Please design the piece that hangs a 130 g sight from a camera's accessory shoe. Take the eyepiece's axis as z, toward the camera, and x toward the shoe; z = 0 is the floor of a recess in the sight's head.

The recess is 18.7 mm wide and 1.9 mm deep, and runs from x = −7.7 to 16.8, open at both ends. Its floor has M1.6 threads at x = −5 and 6.5, y = ±6.6. The camera's eyepiece frame is at z = 2.1, so nothing may stand higher there. The view needs 11.6 mm clear round the axis.

The shoe's rear edge is at z = 9.1 and its mid-height at x = 24. Its channel is 18.6 mm wide and 2.0 mm high at least, with lips 12.5 mm apart and springs of its own. Keep off the round flash contact, 5 mm across on the centreline and ending 12 mm from the front.

Worst load: 30 N along z, applied 95 mm from the shoe's mid-height. It is slid in and out often. Quantity: 6,000 a year.

One strip, bent once, reaches from the recess to the shoe. The 18.4 × 1.9 mm foot sees 30 × 95/(18.4 × 1.9²/6) = 257 MPa at the shoe's mouth. That is too near the yield of 6061 aluminium, so I use hard-rolled C260 brass, pierced, blanked and bent to a 3.5 mm inside radius.

Chrome, 0.01 mm a side, takes the sliding wear. Two rails embossed 0.05 mm high bring the plated foot to 1.97 mm, so it fills the lowest channel without jamming. Shoulders 24 mm wide stop it at the shoe's edge, with 18 mm inside. A round-ended slot, 6.2 mm wide and 12.8 mm deep, clears the flash contact.

The other leg lies flush in the recess. It has a 12 mm window and four countersinks, so no screw head touches the camera. The strips beside the window are the weak spot and need a load test.

The part in CadQuery (millimetres):

```python
"""Bracket."""

import cadquery as cq

SCREW_CLEAR_D = 1.8
SINK_D = 3.6
HEAD_X1 = 17.2
FOOT_W, BRACKET_T, FOOT_L = 18.4, 1.9, 18  # the strip is ordered +0 / -0.04 thick
BRACKET_X0, FOOT_X, BEND_R, SHOULDER_W, SHOULDER_H = -7.8, 23, 3.5, 24, 9.1
FORK_W, FORK_L, WINDOW_D, CORNER_R, NOTCH_R = 6.2, 12.8, 12, 1.2, 0.5
RAIL_AT, RAIL_L, RAIL_W, RAIL_H = 10, 8, 2, 0.05  # embossed along both prongs, they bring the plated foot to just under the shoe's height
RAIL_Y = 6.7  # set in from the edges
BRACKET_SCREWS = [(x, y) for x in (-5, 6.5) for y in (-6.6, 6.6)]
WIDEN_X = HEAD_X1 + 0.4

tip = SHOULDER_H + FOOT_L

side = (
    cq.Workplane("XZ", origin=(0, SHOULDER_W / 2, 0))
    .polyline([(BRACKET_X0, 0), (FOOT_X + BRACKET_T, 0), (FOOT_X + BRACKET_T, tip), (FOOT_X, tip),
               (FOOT_X, BRACKET_T), (BRACKET_X0, BRACKET_T)])
    .close()
    .extrude(SHOULDER_W)
    .edges(cq.selectors.NearestToPointSelector((FOOT_X, 0, BRACKET_T)))
    .fillet(BEND_R)
    .edges(cq.selectors.NearestToPointSelector((FOOT_X + BRACKET_T, 0, 0)))
    .fillet(BEND_R + BRACKET_T)
)

rails = (
    cq.Workplane("YZ", origin=(FOOT_X - RAIL_H, 0, SHOULDER_H + RAIL_AT))
    .pushPoints([(-RAIL_Y, 0), (RAIL_Y, 0)])
    .rect(RAIL_W - 2 * NOTCH_R, RAIL_L - 2 * NOTCH_R)
    .offset2D(NOTCH_R)
    .extrude(RAIL_H, taper=-45)
)

plan = (
    cq.Workplane("XY")
    .box(2 * FOOT_X, FOOT_W, 2 * tip, centered=(False, True, True))
    .edges("|Z").fillet(NOTCH_R)
    .translate((BRACKET_X0, 0, 0))
    .union(
        cq.Workplane("XY")
        .box(FOOT_X, SHOULDER_W, 2 * tip, centered=(False, True, True))
        .edges("|Z").fillet(CORNER_R)
        .translate((WIDEN_X, 0, 0))
    )
    .edges(cq.selectors.BoxSelector((WIDEN_X - 0.1, -FOOT_W / 2 - 0.1, -1), (WIDEN_X + 0.1, FOOT_W / 2 + 0.1, 1)))
    .fillet(NOTCH_R)
    .cut(cq.Workplane("XY").cylinder(3 * tip, WINDOW_D / 2))
)

fork = (
    cq.Workplane("YZ", origin=(-2 * FOOT_X, 0, tip))
    .slot2D(2 * FORK_L, FORK_W, 90)
    .extrude(4 * FOOT_X)
)
foot = (
    cq.Workplane("XY")
    .box(4 * FOOT_X, SHOULDER_W, 2 * SHOULDER_H)
    .edges("|X").fillet(CORNER_R)
    .union(cq.Workplane("XY").box(4 * FOOT_X, FOOT_W, 2 * tip))
    .cut(fork)
    .edges("|X and >Z").fillet(CORNER_R)
    .edges(cq.selectors.BoxSelector((-1, -FOOT_W / 2 - 0.1, SHOULDER_H - 0.1), (1, FOOT_W / 2 + 0.1, SHOULDER_H + 0.1)))
    .fillet(NOTCH_R)
)

bracket = (
    side.union(rails)
    .cut(rails.translate((BRACKET_T, 0, 0)))
    .intersect(plan)
    .intersect(foot)
    .copyWorkplane(cq.Workplane("XY", origin=(0, 0, BRACKET_T)))
    .pushPoints(BRACKET_SCREWS)
    .cskHole(SCREW_CLEAR_D, SINK_D, 90)
)

result = bracket
```
